Design the insulation under the electronics shelf, which is the roof over the rear half of a room at 4 °C. The shelf above is at 25 °C or more.

x from the mid-plane, y from the case's rear, z from the bench:
- Shelf underside at z 218, flat within x ±139.1; beyond that it bends upward.
- Side insulation stands outside x ±132.3 with its top at z 208, and should be covered.
- Rear insulation takes the space up to y 26.7. A bulkhead's rear face is at y 230.5.
- Leads go down through a slot in the shelf, 132 × 12 with R4 corners, centred at (-3, 205). They then run at z 198. A separate foam comb, 132.6 × 12.6 with R4 corners, is pressed into the pad's slot round the leads and closes it.
- Fasteners up to 6.3 across stand out below the shelf at (-84, 70), (-6, 70), (62, 170) and (128, 170).

It carries only itself. Quantity: 250 a year.

The side insulation ends 10 below the shelf, so a 10 thick sheet fills that height and lies on top of it. The leads at z 198 stay 10 below.

At 276.5 wide the pad reaches 6 over each side pad, which closes the corner joint, yet ends 0.9 before the shelf's bends, so it bonds on flat metal only. It runs from y 26.7 to 229.5, 1 short of the bulkhead.

Closed-cell foam is light enough to hang from its adhesive and does not take up moisture. A steel-rule die cuts it, and can only cut right through. So the four fasteners get 9 mm through holes instead of pockets; the bare steel they leave is about 250 mm², under half a percent of the pad. The lead slot repeats the shelf's own size and corners, so the leads meet no step, and it squeezes the foam comb by 0.3 on each side.

CAD program (build123d, mm):

```python
"""Roof pad."""

from build123d import *

HALF = 150
T_COVER = 1.21
T_FRAME = 1.52
REAR_GAP, SIDE_GAP = 4, 5
REAR_Y = T_COVER + REAR_GAP
REAR_IN = REAR_Y + T_FRAME
INSIDE = HALF - T_COVER
WALL_OUT = INSIDE - SIDE_GAP
WALL_IN = WALL_OUT - T_FRAME
SHELF_Z = 218
BULKHEAD_Y = 232
PAD = 10
CABLE_SLOT = (132, 12)
CABLE_SLOT_AT = (-3, 205)
SUPPLY_AT = (-45, 70)
SUPPLY_SCREWS = [(-39, 0), (39, 0)]
PUMP_AT = (95, 170)
PUMP_MOUNTS = (-33, 33)
X, Y, Z = Vector(1, 0, 0), Vector(0, 1, 0), Vector(0, 0, 1)
CUT = Mode.SUBTRACT
SKETCH_ON = {"x": (Plane.YZ, 1, X), "y": (Plane.XZ, -1, Y), "z": (Plane.XY, 1, Z)}


def facing(point, way, x=None):
    """A place whose z axis points along way."""
    return Plane(point, x_dir=x, z_dir=way).location


def prism(axis, outline, a0, a1, mode=Mode.ADD):
    """Extrudes an outline of corners (u, v) or (u, v, radius) along x, y or z."""
    plane, sign, way = SKETCH_ON[axis]
    with BuildSketch(plane.offset(sign * a0)) as sketch:
        Polygon(*[c[:2] for c in outline], align=None)
        for u, v, r in (c for c in outline if len(c) > 2 and c[2]):
            fillet(sketch.vertices().sort_by_distance((u, v, 0))[0], r)
    extrude(sketch.sketch, amount=a1 - a0, dir=way, mode=mode)


def block(xs, ys, zs, r=0, axis="z", mode=Mode.ADD):
    """A block between pairs of coordinates, with its edges along axis rounded."""
    (u0, u1), (v0, v1), (a0, a1) = map(sorted, {"x": (ys, zs, xs), "y": (xs, zs, ys), "z": (xs, ys, zs)}[axis])
    prism(axis, [(u0, v0, r), (u1, v0, r), (u1, v1, r), (u0, v1, r)], a0, a1, mode)


def span(size, middle=0):
    return middle - size / 2, middle + size / 2


def pegs(points, way, d, length, mode=Mode.ADD):
    with Locations(*[facing(p, way) for p in points]):
        Cylinder(d / 2, length, align=(Align.CENTER, Align.CENTER, Align.MIN), mode=mode)


def holes(points, way, d, depth):
    pegs(points, way, d, depth, CUT)


def on_z(z, points):
    return [(u, v, z) for u, v in points]


def shifted(at, points):
    return [(at[0] + u, at[1] + v) for u, v in points]


with BuildPart() as pad:
    zs = (SHELF_Z - PAD, SHELF_Z)
    block(span(2 * WALL_IN - 8), (REAR_IN + 2 * PAD, BULKHEAD_Y - T_FRAME - 1), zs)
    block(*map(span, CABLE_SLOT, CABLE_SLOT_AT), zs, 4, mode=CUT)
    holes(on_z(zs[0], shifted(SUPPLY_AT, SUPPLY_SCREWS) + [(PUMP_AT[0] + x, PUMP_AT[1]) for x in PUMP_MOUNTS]), Z, 9, PAD)

result = pad.part
```
